- Fixed foot of a six-axis robot arm; it houses the first axis's drive and the connectors. 600 a year.
- Datum: axis upright at x = y = 0, floor z = 0, rear +y.
- Stand: four M12 on a 200 mm square; 8 mm dowels at (106, −66) and (−106, 66).
- Reducer: 147 mm flange seated at z = 195, 115 mm pilot below, twelve M5 on 132 mm.
- Turning disc above, underside z = 219. Its shaft seal is 180 mm outside, 10 wide, floor z = 206.
- Motor: 80 mm frame, axis (12, 98), z = 9 to 131, fitted from below. Its plate screws up against z = 137 at (−38, 55), (54, 42), (40, 147), (−18, 147), M5.
- Connector plate 118 × 160 mm at y = 215, centre z = 110, ten M4 outside its gasket's window.
- Battery hatch 100 × 60 mm at z = 200, centre (0, 178), six M4 outside its 76 × 40 mm window.
- Harness: two clips screw up against z = 76 at (−59, 44) and z = 58 at (−49, 118), M4. A plate for the motor's plugs screws up against z = 30 at (±20, 196.5), M3.
- Bottom closed by a 3 mm plate on a 0.8 mm gasket.
- Stop pin, 16 mm, at (0, 132), foot at z = 186.
- Loads: 304 N m about the axis, 600 N m tipping at the floor. Dust and spray, IP65.

The housing is hollow, with posts and lugs inside, so it is sand cast in A356-T6 round one core, milled and painted. A round body of 113 mm radius at the top takes the reducer. A box 132 mm wide behind it takes motor and connectors.

The reducer sits on a 15 mm deck. The foot is 240 mm square and 15 mm thick, and stands on pads 7 mm high. These leave room for the bottom plate, its gasket and screw heads above the stand. Tipping over a side puts 600 / (2 × 0.2) = 1.5 kN on each of two anchors. Over a corner, 283 mm from the anchor opposite, it puts 600 / 0.283 = 2.1 kN on that one.

The stop pin takes 304 / 0.132 = 2.3 kN, so it is pressed 30 mm deep into a boss 48 mm wide. The connector plate's threads start outside its seal. Small bosses behind the 10 mm wall keep them blind, so no water follows them in. The top ends at z = 217, 2 mm under the turning disc.

The model, in CadQuery:

```python
"""Base."""

import math
import cadquery as cq


def ring(pcd, count, start=0, about=(0, 0)):
    """Evenly spaced points on a pitch circle."""
    turns = [math.radians(start + 360 * k / count) for k in range(count)]
    return [(about[0] + pcd / 2 * math.cos(t), about[1] + pcd / 2 * math.sin(t)) for t in turns]


def corners(width, height, about=(0, 0)):
    return [(about[0] + i * width / 2, about[1] + j * height / 2) for i, j in ((-1, -1), (1, -1), (1, 1), (-1, 1))]


DRAFT = 1  # degrees, on all castings
SLOPE = math.tan(math.radians(DRAFT))
LEAD_IN = 0.5  # chamfer on seats and spigots
PINCH = 0.02  # the stop pin's seat is reamed so much under size
MARK, MARK_LENGTH = 2.5, 7  # zero marks: notches that line up across each joint
PITCH = {3: 0.5, 4: 0.7, 5: 0.8}
J1_BOLTS = ring(132, 12, 15)
J1_REAR = 115
J1_SEAL = 180
BASE_R, BASE_TOP, BASE_UNDER = 113, 217, 7
FOOT, FOOT_TOP, FOOT_PAD, FOOT_HOLES = 240, 22, 36, corners(200, 200)
FOOT_DOWELS, FOOT_DOWEL, FOOT_DOWEL_PAD = [(106, -66), (-106, 66)], 8, 16  # two 8 H7 holes locate the robot on its stand
BOX_HALF, BOX_BACK, BOX_TOP, BOX_WALL = 66, 215, 200, 10  # connector box
J1_SEAT, J1_SEAL_FLOOR, DECK_UNDER = 195, 206, 180
BASE_ROOM = [(0, -5), (99, -5), (99, 18), (108, 28, 6), (106, 209, 4), (96, 209, 4), (95, 201, 4), (82, DECK_UNDER, 6), (30, DECK_UNDER), (30, 197), (80, 197), (80, 208), (88, 208), (88, 222), (0, 222)]
J1_MOTOR_FACE, J1_PLATE_T = 131, 6
J1_POSTS = [(-38, 55), (54, 42), (40, 147), (-18, 147)]
BOTTOM_SCREWS = [p for p in ring(210, 18, 10) if p[1] < 90] + [(x, y) for x in (-60, 60) for y in range(113, BOX_BACK, 32)] + ring(40, 2, 0, (0, BOX_BACK - 6))  # 40 apart at most
PANEL_Z = 110
PANEL_WINDOW = (94, 136)
PANEL_SCREWS = corners(106, 148, (0, PANEL_Z)) + corners(106, 50, (0, PANEL_Z)) + ring(148, 2, 90, (0, PANEL_Z))
HATCH_Y = 178
HATCH_WINDOW = (76, 40)
HATCH_SCREWS = corners(88, 44, (0, HATCH_Y)) + ring(49, 2, 90, (0, HATCH_Y))
STOP_AT = (0, 132)
STOP_PIN = 16
STOP_BOSS = (48, 145, 216)
STOP_DEPTH = 30
BASE_CLIP, WALL_CLIP, BASE_PLUGS = (-59, 44, 76), (-49, 118, 58), (0, 180, 30)  # the seats of the harness clips and the plug plate
RUN_OUT = 2.5  # pitches that a tap drill goes past the thread
J1_PLATE_TOP = J1_MOTOR_FACE + J1_PLATE_T
BASE_PLUG_SCREWS = ring(40, 2, 0, (BASE_PLUGS[0], BASE_PLUGS[1] + 16.5))


def level(z, x=0, y=0):
    return cq.Workplane("XY", origin=(x, y, z))


def oblong(width, height, radius):
    return cq.Sketch().rect(width, height).vertices().fillet(radius)


def rods(d, start, end, points):
    """Round bosses or holes along Z."""
    return level(start).pushPoints(points).circle(d / 2).extrude(end - start)


def tapped(plane, d, depth, points):
    """Threaded holes along the plane's normal, or against it if the depth is negative."""
    core = round(d - PITCH[d], 1)
    drilled = depth + math.copysign(RUN_OUT * PITCH[d], depth)
    threads = plane.pushPoints(points).circle(d / 2).extrude(depth)
    return threads.union(plane.pushPoints(points).circle(core / 2).extrude(drilled))


# connector box
box_top_half = BOX_HALF - (BOX_TOP - BASE_UNDER) * SLOPE
skin = (
    cq.Workplane("XZ")
    .polyline([(-BOX_HALF, BASE_UNDER), (BOX_HALF, BASE_UNDER), (box_top_half, BOX_TOP), (-box_top_half, BOX_TOP)])
    .close()
    .extrude(-BOX_BACK)
    .edges("|Y and >Z")
    .fillet(6)
)

# round body
skin = skin.union(
    cq.Workplane("XZ")
    .polyline([(0, BASE_UNDER), (BASE_R + (BASE_TOP - BASE_UNDER) * SLOPE, BASE_UNDER), (BASE_R, BASE_TOP), (0, BASE_TOP)])
    .close()
    .revolve(360, (0, 0, 0), (0, 1, 0))
)

# foot and its pads
skin = skin.union(
    level(BASE_UNDER)
    .placeSketch(oblong(FOOT, FOOT, 20))
    .extrude(FOOT_TOP - BASE_UNDER, taper=2 * DRAFT)
    .faces(">Z")
    .edges()
    .fillet(2)
)
for d, holes in ((FOOT_PAD, FOOT_HOLES), (FOOT_DOWEL_PAD, FOOT_DOWELS)):
    pad = cq.Solid.makeCone(d / 2, d / 2 + 1, BASE_UNDER)
    for x, y in holes:
        skin = skin.union(cq.Workplane(obj=pad.translate(cq.Vector(x, y, 0))))

# boss of the J1 stop
width, back, top = STOP_BOSS
front = BASE_R - 20
skin = skin.union(
    level(BOX_TOP - 1, 0, (front + back) / 2)
    .placeSketch(oblong(width, back - front, 12))
    .extrude(top - BOX_TOP + 1, taper=2 * DRAFT)
    .faces(">Z")
    .edges()
    .fillet(2)
)

# room inside; a third number rounds that corner
section = cq.Sketch().polygon([p[:2] for p in BASE_ROOM + BASE_ROOM[:1]])
for u, v, *radius in BASE_ROOM:
    if radius:
        section = section.reset().vertices(cq.NearestToPointSelector((u, v, 0))).fillet(radius[0])
room = cq.Workplane("XZ").placeSketch(section.reset()).revolve(360, (0, 0, 0), (0, 1, 0))

inside = BOX_HALF - BOX_WALL
inside_back = BOX_BACK - BOX_WALL
room = room.union(
    level(-5, 0, (70 + inside_back) / 2)
    .placeSketch(oblong(2 * inside, inside_back - 70, 8))
    .extrude(BOX_TOP - BOX_WALL + 5)
    .faces(">Z")
    .edges()
    .fillet(5)
)
room = room.union(
    cq.Workplane("XZ", origin=(0, BOX_BACK + 5, PANEL_Z)).placeSketch(oblong(*PANEL_WINDOW, 6)).extrude(25)
)
room = room.union(level(BOX_TOP - 20, 0, HATCH_Y).placeSketch(oblong(*HATCH_WINDOW, 6)).extrude(25))

room = room.cut(rods(14, J1_PLATE_TOP - 2, BOX_TOP - 5, J1_POSTS))
room = room.cut(rods(10, BOX_TOP - 15, BOX_TOP - 5, HATCH_SCREWS))  # keeps the hatch's threads blind
room = room.cut(
    cq.Workplane("XZ", origin=(0, BOX_BACK, 0)).pushPoints(PANEL_SCREWS).circle(5).extrude(BOX_WALL + 4)
)  # and those of the connector plate
room = room.cut(rods(30, STOP_BOSS[2] - STOP_DEPTH - 12, BOX_TOP, [STOP_AT]))
for x, y, z in (BASE_CLIP, WALL_CLIP):  # ribs for the harness clips
    room = room.cut(
        level(z, (x + 6 - BASE_R) / 2, y).placeSketch(oblong(x + 6 + BASE_R, 10, 4)).extrude(BOX_TOP - 4 - z)
    )
seat = BASE_PLUGS[2]
for x, y in BASE_PLUG_SCREWS:  # lugs for the plug plate
    room = room.cut(
        level(seat + 1, x, (y - 5 + BOX_BACK) / 2).placeSketch(oblong(10, BOX_BACK - y + 5, 4)).extrude(9)
    )
room = room.cut(rods(8, seat - 2, seat + 2, BASE_PLUG_SCREWS))

piece = skin.cut(room)

# bottom plate
piece = piece.cut(tapped(level(BASE_UNDER), 4, 9, BOTTOM_SCREWS))

# motor posts and motor plate
piece = piece.cut(rods(18, J1_PLATE_TOP - 2, J1_PLATE_TOP, J1_POSTS))
piece = piece.cut(tapped(level(J1_PLATE_TOP), 5, 12, J1_POSTS))

# harness clip, and the service loop's clip: it keeps the loop off the J1 motor
for x, y, z in (BASE_CLIP, WALL_CLIP):
    piece = piece.cut(tapped(level(z), 4, 10, [(x, y)]))

# plug plate
piece = piece.cut(rods(11, seat - 2, seat, BASE_PLUG_SCREWS))
piece = piece.cut(tapped(level(seat), 3, 6, BASE_PLUG_SCREWS))

# seats of the J1 seal, flange and reducer
piece = piece.cut(
    cq.Workplane("XZ")
    .polyline([
        (0, BASE_TOP),
        (J1_SEAL / 2 + LEAD_IN, BASE_TOP),
        (J1_SEAL / 2, BASE_TOP - LEAD_IN),
        (J1_SEAL / 2, J1_SEAL_FLOOR),
        (82, J1_SEAL_FLOOR),
        (82, J1_SEAT),
        (J1_REAR / 2 + LEAD_IN, J1_SEAT),
        (J1_REAR / 2, J1_SEAT - LEAD_IN),
        (J1_REAR / 2, DECK_UNDER - 1),
        (0, DECK_UNDER - 1),
    ])
    .close()
    .revolve(360, (0, 0, 0), (0, 1, 0))
)
piece = piece.cut(tapped(level(J1_SEAT), 5, DECK_UNDER - 2 - J1_SEAT, J1_BOLTS))

# M12 anchors with their washers, and stand dowels
piece = piece.cut(rods(26, FOOT_TOP, FOOT_TOP - 1.5, FOOT_HOLES))
piece = piece.cut(rods(13.5, 0, FOOT_TOP, FOOT_HOLES))
piece = piece.cut(rods(FOOT_DOWEL, 0, FOOT_TOP + 1, FOOT_DOWELS))

# J1 stop pin and zero mark
piece = piece.cut(rods(STOP_PIN - PINCH, STOP_BOSS[2], STOP_BOSS[2] - STOP_DEPTH, [STOP_AT]))
piece = piece.cut(rods(MARK, BASE_TOP, BASE_TOP - MARK_LENGTH, [(-BASE_R, 0)]))

# battery hatch and connector plate
piece = piece.cut(tapped(level(BOX_TOP), 4, -8, HATCH_SCREWS))
piece = piece.cut(tapped(cq.Workplane("XZ", origin=(0, BOX_BACK, 0)), 4, 8, PANEL_SCREWS))

result = piece
```
